Design the cutting blade of a small block plane for trimming end grain. It must match the replacement blades on sale, 34.9 mm wide and 2 mm thick, and cut at 45 to 50 degrees to the wood. It lies on a bed at 23 degrees to the sole. Distances run up the blade from the cutting edge: the bed carries it from 2 to 17.7 mm, and two posts, 16 mm apart, carry it at about 65 mm, ending at 68 mm. A clamp presses on its upper face with 1,170 N on a strip from 6 to 8 mm, and with 440 N on a ring 11.4 mm across, centred at 62 mm. Friction alone holds it against 100 N at the edge. The user sets the depth by tapping the rear end with a light hammer, and resharpens the edge often. Yearly need: 10,000.

With the bed at 23 degrees, a 25 degree bevel on the upper side gives a 48 degree cut. The bevel is 2 / tan 25 = 4.3 mm long, so it ends 1.7 mm short of the clamp's strip, which bears on flat steel.

The length is 88.5 mm. That leaves about 20 mm behind the posts for the hammer, and the half-round tail can be tapped from behind or from the side.

O1 tool steel takes a hard edge and can be blanked from annealed strip. It is hardened right through, except for the last 18 mm, which stays soft so that blows do not chip it. Both faces and the bevel are ground after hardening. There are no slots or notches, because friction does the holding and nothing has to engage the blade. Oil keeps off rust.

The model, in FreeCAD:

```python
"""Blade."""

import math

import FreeCAD as App
import Part
from FreeCAD import Vector

BLADE_L, BLADE_W, BLADE_T = 88.5, 34.9, 2  # standard 1 3/8 in plane iron
BEVEL = 25

p1 = Vector(0, -BLADE_W / 2, 0)
p2 = Vector(BLADE_L - BLADE_W / 2, -BLADE_W / 2, 0)
p3 = Vector(BLADE_L - BLADE_W / 2, BLADE_W / 2, 0)
p4 = Vector(0, BLADE_W / 2, 0)
outline = Part.Wire([
    Part.LineSegment(p1, p2).toShape(),
    Part.Arc(p2, Vector(BLADE_L, 0, 0), p3).toShape(),
    Part.LineSegment(p3, p4).toShape(),
    Part.LineSegment(p4, p1).toShape(),
])
blade = Part.Face(outline).extrude(Vector(0, 0, BLADE_T))

# bevel up
wedge_h = 2 * BLADE_T
profile = Part.makePolygon([
    Vector(0, -BLADE_W, 0),
    Vector(wedge_h / math.tan(math.radians(BEVEL)), -BLADE_W, wedge_h),
    Vector(0, -BLADE_W, wedge_h),
    Vector(0, -BLADE_W, 0),
])
wedge = Part.Face(profile).extrude(Vector(0, 2 * BLADE_W, 0))

result = blade.cut(wedge)
Part.show(result)
```
